Design the curved beam of a C-arm: it carries an X-ray source at one end and a detector at the other, and slides through a roller holder, which itself turns on the stand and can lay the C level.

Measured from the arc's centre and mid-plane:
- Rollers of 80 mm, centred on radius 870, run 60 to 84 from the mid-plane on both sides, between hardened strips 3.2 thick. Side rollers bear toward the mid-plane at 58.6, on a 1.5 strip.
- Two 25 mm belts lie on the back at radius 925. They are fixed by four M6 (±37 across, ±20 along) 52 from the lower end, and by two M8 (±37) 42 from the upper.
- End faces at ±70° each take four M10, ±31 radially and ±37 across.
- Stop blocks on both sides: M8 at ±67.5°, radii 843 and 897.
- Cables run inside; two are drawn through with their 40 mm plugs on.
- Covers leave 88 to each side.
- 1,200 N m in bending, or as twist when the C lies level.

Yearly need: 150.

The same section is wanted over 2.1 m of arc, so I extrude it in 6063, roll it while soft and then age it. Rolling distorts the channels, which the rollers cannot accept. The die therefore leaves 1.5 mm on their walls and floors, milled off afterwards along with the ends.

The beam is 110 deep and 170 wide. Each flank has a channel 87.3 high and 28 deep: room for the roller and two strips. Between them lies a closed box, because a level C twists the beam. With 8 mm walls, 1,200 N m gives about 7 MPa in shear. Upright bending gives 1,200 N m / 230 cm³ = 5 MPa.

The cavity is cross-shaped. Its middle, 52 × 87 mm, passes the plugs one after the other. The four solid corners hold every thread: end screws, belt fixings and stop blocks. The flanges over the channels are 11.35 thick.

At the upper end, the belts' two M8 holes point at those of the stop blocks' outer M8. For screws M8 × 40 their drilled points would run nearly 3 mm into each other, though the threads would stay clear. The belt screws are therefore M8 × 35, and their holes 5 mm shallower. That leaves about 2 mm between the points and still 15 mm of thread engaged. An M8 × 40 would jam at the end of the thread before it clamps.

The model, in CadQuery:

```python
"""Frontal arc."""

import math
import cadquery as cq

INCH = 25.4
SHEET = 1.52
ARC_DEEP, ARC_WIDE, ARC_FLANGE, ARC_WEB, ARC_WALL = 110, 170, 11.35, 57, 8
ARC_PORT, ARC_BOSS = (31, 37), (20, 26)  # screw ports, and where their bosses begin
C_RADIUS, C_END = 870, 70
ROLLER = 80
BELT_PITCH = 10
COMB = (90, 80)
COMB_VEE = 1.4
CLAMP_HIGH = 12
DRAW_PLATE, DRAW_GAP, ANCHOR, ANCHOR_AT = (115, 11), 17, (88.9, 31.75, 13), 42  # a belt's tension plate, the thread left for drawing it, the anchor and its place from the arc's end
C_RANGE = (-47, 47)
STOP_BLOCK, BLOCK_BUFFER = (38.1, 76, INCH), 25
TONGUE_AT = 17.6


def polar(radius, angle):
    return radius * math.cos(math.radians(angle)), radius * math.sin(math.radians(angle))


def four(x, y):
    return [(a, b) for a in (-x, x) for b in (-y, y)]


def both_sides(corners):
    return [*corners, *((-x, y) for x, y in corners[::-1])]


THREAD = {6: (1, 5), 8: (1.25, 6.8), 10: (1.5, 8.5)}  # pitch, core


def tap(body, face, spots, d, length, grip):
    """Threaded holes at these spots of a workplane whose Z is toward the screws' heads."""
    deep, (pitch, core) = length - grip + 2, THREAD[d]
    hole = (
        cq.Workplane("XZ")
        .polyline([
            (0, 0.5),
            (d / 2, 0.5),
            (d / 2, -deep),
            (core / 2, -deep),
            (core / 2, -deep - 3 * pitch),
            (0, -deep - 3 * pitch - 0.3 * core),
        ])
        .close()
        .revolve(360, (0, 0), (0, 1))
        .val()
    )
    return body.cut(face.pushPoints(spots).eachpoint(lambda spot: hole.moved(spot), True))


C_BACK = C_RADIUS + ARC_DEEP / 2
ANCHOR_FROM = COMB[1] / 2 - DRAW_PLATE[0] - DRAW_GAP
ANCHOR_MIDDLE = ANCHOR_FROM - ANCHOR[1] / 2
BELT_APEX = C_BACK / math.cos(math.radians(COMB_VEE))


def belt_end(angle):
    """X across the arc, Z out from the apex of a comb's vee."""
    return cq.Workplane(cq.Plane((*polar(BELT_APEX, angle), 0), (0, 0, 1), (*polar(1, angle), 0)))


STOP_GAP = (ROLLER + STOP_BLOCK[0]) / 2 + BLOCK_BUFFER
STOP_ANGLE = C_RANGE[1] + TONGUE_AT + math.degrees(math.atan2(STOP_GAP - ROLLER / 2, C_RADIUS - BLOCK_BUFFER / 2))


def quartered(corners):
    """An outline from its first quadrant."""
    half = both_sides(corners)
    return [*half, *((-x, -y) for x, y in half)]


CHANNEL = ARC_DEEP / 2 - ARC_FLANGE
ARC_SECTION = quartered([(ARC_DEEP / 2, ARC_WIDE / 2 - 2), (ARC_DEEP / 2 - 2, ARC_WIDE / 2), (CHANNEL, ARC_WIDE / 2), (CHANNEL, ARC_WEB)])
ARC_HOLLOW = quartered([(CHANNEL, ARC_BOSS[1]), ARC_BOSS, (ARC_BOSS[0], ARC_WEB - ARC_WALL)])

arc = (
    cq.Workplane("XZ", origin=(C_RADIUS, 0, 0))
    .polyline(ARC_SECTION).close()
    .polyline(ARC_HOLLOW).close()
    .revolve(2 * C_END, (-C_RADIUS, 0), (-C_RADIUS, 1))
    .rotate((0, 0, 0), (0, 0, 1), -C_END)
)

# End screws
for s in (1, -1):
    end = cq.Plane((*polar(C_RADIUS, s * C_END), 0), (*polar(1, s * C_END), 0), (*polar(s, s * C_END + 90), 0))
    arc = tap(arc, cq.Workplane(end), four(*ARC_PORT), 10, 40, 20)

# The belts are fixed at an arc's tube end, and drawn tight at its detector end.
fixed = belt_end(-C_END + math.degrees((COMB[1] / 2 + 12) / C_BACK))
drawn = belt_end(C_END - math.degrees((ANCHOR_AT - ANCHOR_MIDDLE) / C_BACK))
arc = tap(arc, fixed, four(ARC_PORT[1], 2 * BELT_PITCH), 6, 25, CLAMP_HIGH)

# At 40 long, the anchor screws' holes would run into those of the stop blocks.
level = math.sqrt(C_BACK**2 - ANCHOR_MIDDLE**2) - BELT_APEX  # where the arc's back lies under the anchor
arc = tap(arc, drawn.workplane(offset=level), [(s * ARC_PORT[1], ANCHOR_MIDDLE) for s in (-1, 1)], 8, 35, ANCHOR[2] - level)

# Stop blocks, on both sides of the web
for side in (1, -1):
    for angle in (STOP_ANGLE, -STOP_ANGLE):
        stop = cq.Plane((*polar(C_RADIUS, angle), side * ARC_WEB), (*polar(1, angle), 0), (0, 0, side))
        arc = tap(arc, cq.Workplane(stop), [(-27, 0), (27, 0)], 8, 40, STOP_BLOCK[2] + SHEET)

result = arc
```
